Grit over 0.5 mm must not reach a sprayer's nozzle. Design the filter that stops it, for rinsing by hand when the valve's handle is unscrewed.

It sits at the joint of two tubes. Take the end face of the front tube as datum. That tube's bore is 12.8 mm, and clean liquid leaves through it. The rear tube forms a recess 16.4 mm across and 1.7 mm deep from the datum. Behind it the bore is 15 mm, narrowing evenly to 13 mm at 90 mm. Dirty liquid comes from that side, up to 3 l/min, at up to 6.9 bar.

The filter must locate itself in the joint without fasteners and leave no way round it wider than 0.5 mm. The liquid may be weedkiller or fertiliser. We build 300,000 a year, one in each valve.

Stainless gauze of 50 mesh, with 0.3 mm openings, does the filtering. A PP cage is moulded over the sleeve, which saves a separate joining step.

The cage is a closed tube 50 mm long and 11 mm across at its root, so liquid has 2 mm all round it. Eight windows of 9 x 6.5 mm expose the gauze. About a third of that is open, some 160 mm², which leaves room for dirt.

A 12.6 mm pilot stands 4 mm into the front tube. With 0.2 mm of clearance it lets past no rounded grain that the gauze would stop. The 16.1 mm rim, 1.4 mm thick, is held in the recess with 0.3 mm of play.

The bore tapers 0.6° a side to leave its core, and the windows lie along the draw of the two halves. A flat on the rim keeps the gate's stub clear of the recess.

The model, in CadQuery:

```python
"""Strainer. A cage moulded over the gauze; its pilot stands in the front tube"""

from math import radians, tan
import cadquery as cq

DRAFT = 0.6
RELIEF = 0.15  # the closed end's face falls away by this, to leave the mould
INLET_BORE = 12.8
STRAINER_D, STRAINER_L, STRAINER_WALL = 11, 50, 1.2
STRAINER_RIM_D, STRAINER_RIM_L, STRAINER_PILOT = 16.1, 1.4, 4
STRAINER_FLAT = 7.5  # on the rim, from the axis: keeps the gate's vestige off the rear tube
WINDOWS, WINDOW_L, WINDOW_H, WINDOW_PITCH = 4, 9, 6.5, 10.5
GAUZE_T, GAUZE_X = 0.3, 3
LEAD_IN = 0.4  # on the pilot's end, to enter the front tube


def taper(length):
    return length * tan(radians(DRAFT))


def turned(points):
    """A solid of revolution about X from (x, r)."""
    return cq.Workplane("XZ").polyline(points).close().revolve(360, (0, 0, 0), (1, 0, 0))


def strainer_wall(x, depth=0):
    """A point (x, r) so deep in the strainer's tapered wall, from its bore."""
    return x, STRAINER_D / 2 - STRAINER_WALL - taper(x) + depth


def strainer_bore():
    """The bore, with the gauze's seat in its wall."""
    end, gauze_end = STRAINER_L - STRAINER_WALL, STRAINER_L - GAUZE_X
    return turned([(-STRAINER_PILOT, 0), strainer_wall(-STRAINER_PILOT),
                   strainer_wall(GAUZE_X), strainer_wall(GAUZE_X, GAUZE_T),
                   strainer_wall(gauze_end, GAUZE_T), strainer_wall(gauze_end),
                   strainer_wall(end), (end, 0)])


pilot, rim, tip = INLET_BORE / 2 - 0.1, STRAINER_RIM_D / 2, strainer_wall(STRAINER_L, STRAINER_WALL)[1]

windows = (
    cq.Workplane("XY", origin=(STRAINER_L / 2, 0, 0))
    .rarray(WINDOW_PITCH, 1, WINDOWS, 1)
    .box(WINDOW_L, 2 * STRAINER_D, WINDOW_H)
    .edges("|Y")
    .fillet(0.8)
)
flat = (
    cq.Workplane("XY", origin=(0, 0, -STRAINER_FLAT))
    .rect(3 * STRAINER_L, 2 * STRAINER_RIM_D)
    .extrude(-STRAINER_RIM_D)
)

strainer = (
    turned([(-STRAINER_PILOT, 0), (-STRAINER_PILOT, pilot - LEAD_IN), (1 - STRAINER_PILOT, pilot), (0, pilot), (0, rim), (STRAINER_RIM_L - 0.1, rim),
            (STRAINER_RIM_L, STRAINER_D / 2), (STRAINER_L - 0.8, tip), (STRAINER_L - RELIEF, tip - 0.6), (STRAINER_L, 0)])
    .cut(windows)
    .cut(flat)
    .cut(strainer_bore())
)

result = strainer
```
